- A small exchangeable disc that shapes a stage light's beam into a flower, which can spin on its centre.
- Datum: the disc's centre.
- Seat: a round recess 18.2 mm across and 0.25 mm deep, with a light opening of 14.5 mm behind it.
- Retainer: a sprung ring of 1 mm wire, about 18.8 mm outside, presses on the disc's rim. Its catches are set for a surface 0.3 mm above the seat.
- Image: about 59 mm focal length, so 1 mm on the disc becomes 85 mm on a wall 5 m away. Edges must look sharp.
- Heat: the concentrated light of a 30 W LED, for hours.
- Users handle it with their fingers.
- 2,000 a year.

The disc sits in concentrated light and is projected 85 times larger at 5 m, so it must be thin, opaque and unharmed by heat. I laser-cut it from 0.3 mm stainless steel, which also fills the seat to the height that the ring needs.

It is 18 mm across, 0.2 mm smaller than its recess, so it drops in and stays centred when it spins.

The flower has five round-ended petals, each 5 mm long and 2.8 mm wide. They end exactly at the 14.5 mm opening, so the figure fills the spot. A rim of 1.75 mm remains outside for seat and ring.

Nothing may fall out of the pattern: the middle, 4.5 mm across, hangs on five webs between the petals, each about 1.5 mm wide at its narrowest. As the figure repeats every 72°, its angle in the seat doesn't matter.

Users take the disc in their fingers, and the laser leaves square edges with a burr that can cut. So I have both faces deburred after cutting, round the rim and the petals, with the edges broken by no more than 0.05 mm. At least 0.2 mm of the 0.3 mm thickness then stays straight, so the petals keep their size and their sharp outline on the wall.

The model, in CadQuery:

```python
"""Gobo petals."""

import cadquery as cq

GATE_D = 14.5
GOBO_D = 18
GOBO_T = 0.3

r = GATE_D / 2
count, size = 5, (5, 2.8)

disc = (
    cq.Workplane("XY")
    .circle(GOBO_D / 2)
    .polarArray(r - size[0] / 2, 0, 360, count)
    .slot2D(*size)
    .extrude(GOBO_T)      # after cutting, both faces are deburred, edges broken by 0.05 at most
)

result = disc
```
